- Holds the two bearings of an overhung wheel on a pallet shuttle's end plate. Four per shuttle, 1,200 a year.
- Datum: the plate's seat face, on the axle's axis, outward positive.
- The plate has a 60 mm recess, 3.3 deep, and M8 threads on a 58 square.
- Bearings: 25 x 52 x 15 centred at 4.5 and 25 x 52 x 23 centred at 43.5, with a 20 mm spacer ring between their outer rings.
- The recess floor stops the stack inward; this part must stop it outward, with about 0.3 mm of play in all.
- The wheel starts at 29. From there outward only a hollow of 112 mm diameter is free, and its floor is at 59.
- Wheel load 4.5 kN at 56.5, across the axis.
- Dusty indoor air; the bearings have their own seals.

The wheel overhangs, so the outer bearing takes 4.5 x 52/39 = 6.0 kN. To sit nearly under the tread it has to reach into the wheel, which calls for a slim sleeve on a flange.

I turn it from C45. Both bearings share one 52 mm bore, 58 mm long, cut in one setting, so they are in line. A 2 mm lip with a 44 mm opening stops the stack at the outer end.

The sleeve is 66 mm outside, leaving a 7 mm wall, and ends 2 mm short of the wheel's hollow floor. The flange is 98 x 12 mm, wide enough for M8 heads beside the sleeve. The spigot is 3 mm long in the 3.3 mm recess, so only the flange seats and the remaining 0.3 mm is the bearings' play.

The model, in FreeCAD:

```python
"""Cartridge. z = 0 is the spigot's inner end, 3 mm inward of the plate's seat face; z points outward."""

import FreeCAD as App
import Part
from FreeCAD import Vector

SIDES = (-1, 1)
CORNERS = [(sx, sy) for sx in SIDES for sy in SIDES]  # the signs of x and y at each corner


def square(half, u=0, v=0):
    """The four corners of a square bolt pattern."""
    return [(u + a * half, v + b * half) for a, b in CORNERS]


CLEAR = {3: 3.4, 4: 4.5, 5: 5.5, 6: 6.6, 8: 9}  # ISO 273 medium
EDGE = 0.5  # lead-in chamfer
BEARING_D, BEARING_W, BEARING_SHOULDER = 52, 15, 44  # 6205
ROLLER_W = 23  # sealed spherical roller bearing 25 x 52
CARTRIDGE_FACE, CARTRIDGE_L, CARTRIDGE_PILOT, CARTRIDGE_D, CARTRIDGE_FLANGE = 3, 60, 60, 98, 12
CARTRIDGE_SCREWS, CARTRIDGE_SPACER = square(29), 20


def stepped(start, *steps, bore=False):
    """The (diameter, z) outline of a turned face from its steps (diameter, end), with every outside corner chamfered."""
    way, points = -1 if bore else 1, []
    for k, (d, end) in enumerate(steps):
        low = k == 0 or way * (d - steps[k - 1][0]) > 0
        high = k == len(steps) - 1 or way * (d - steps[k + 1][0]) > 0
        points += [(d - 2 * way * EDGE, start), (d, start + EDGE)] if low else [(d, start)]
        points += [(d, end - EDGE), (d - 2 * way * EDGE, end)] if high else [(d, end)]
        start = end
    return points


def half_section(outer, inner):
    """The face that a turned piece is revolved from."""
    points = [Vector(d / 2, 0, z) for d, z in outer + inner[::-1]]
    return Part.Face(Part.makePolygon(points + points[:1]))


CARTRIDGE_SEAT = BEARING_W + CARTRIDGE_SPACER + ROLLER_W
CARTRIDGE = (stepped(0, (CARTRIDGE_PILOT - 0.04, CARTRIDGE_FACE), (CARTRIDGE_D, CARTRIDGE_FACE + CARTRIDGE_FLANGE), (66, CARTRIDGE_L)),
             stepped(0, (BEARING_D, CARTRIDGE_SEAT), (BEARING_SHOULDER, CARTRIDGE_L), bore=True))

cartridge = half_section(*CARTRIDGE).revolve(Vector(0, 0, 0), Vector(0, 0, 1), 360)
for u, v in CARTRIDGE_SCREWS:
    cartridge = cartridge.cut(Part.makeCylinder(CLEAR[8] / 2, CARTRIDGE_FLANGE, Vector(u, v, CARTRIDGE_FACE)))

result = cartridge
Part.show(result)
```
